If the control of our bench heater fails, a thermal fuse has to feel it, so the fuse must stay pressed against the hot plate even when its adhesive softens. Design what holds it.

Datum: an M3 threaded hole in the plate's flat underside; x runs towards the fuse. The fuse is a flat case 4 mm thick and 8 mm wide, lying on the plate from x 9 to x 20 mm and centred on y 0. Its leads leave at the x 20 end and must stay free. Foam insulation begins 5.5 mm to one side of the hole's axis, and the plate ends 6 mm to the other.

The plate runs at up to 110 °C and the fuse opens at 125 °C. The fuse weighs 2 g, so only a light, lasting press is needed. One per heater, 3,000 a year.

A light press that lasts at 125 °C calls for a metal spring. The clip is a strip of 301 stainless spring steel, 0.3 mm thick and 8 mm wide, laser cut and then bent. It matches the fuse's width and stays clear of the foam by 1.5 mm.

The foot lies flat on the plate, with a 3.4 mm hole for the M3 screw. Next to it the strip steps down by the fuse's 4 mm, and a tongue runs over the case to x 16. That covers 7 mm of its length and ends 4 mm short of the leads.

Hard strip cracks in tight bends, so the inside radii are 1.2 mm, four times the thickness. The step stands about 3 mm short of the fuse, which leaves room for the lower bend. The shape is the fitted one; in the tool the tongue is bent further, so that it presses once screwed down.

CAD program (OpenSCAD, mm):

```openscad
// Clip. Presses the cut-out against the plate; its foot lies under z = 0, the screw at the origin

$fn = 96;

CLEAR_D = 3.4;
CUTOUT_T = 4;
CLIP_T = 0.3;
CLIP_W = 8;
CLIP_R = 1.2;
CLIP_FOOT = -4;
CLIP_RISER = 5.5;
CLIP_TIP = 16;

eps = 0.01;

// Centres of the two bends, in the side view
UPPER_BEND = [CLIP_RISER - CLIP_R, -CLIP_T - CLIP_R];
LOWER_BEND = [CLIP_RISER + CLIP_T + CLIP_R, -CUTOUT_T + CLIP_R];

// Points of a quarter arc that starts at one angle and ends at the other
function arc(centre, r, from, to) =
    let (steps = $fn / 4)
    [for (i = [0 : steps])
        let (a = from + (to - from) * i / steps)
        centre + r * [cos(a), sin(a)]];

module side() {
    polygon(concat(
        [[CLIP_FOOT, 0], [CLIP_FOOT, -CLIP_T]],
        arc(UPPER_BEND, CLIP_R, 90, 0),
        arc(LOWER_BEND, CLIP_R + CLIP_T, 180, 270),
        [[CLIP_TIP, -CUTOUT_T - CLIP_T], [CLIP_TIP, -CUTOUT_T]],
        arc(LOWER_BEND, CLIP_R, 270, 180),
        arc(UPPER_BEND, CLIP_R + CLIP_T, 0, 90)
    ));
}

module clip() {
    difference() {
        rotate([90, 0, 0])
            linear_extrude(height = CLIP_W, center = true)
                side();
        translate([0, 0, -CLIP_T - eps])
            cylinder(d = CLEAR_D, h = CLIP_T + 2 * eps);
    }
}

clip();
```
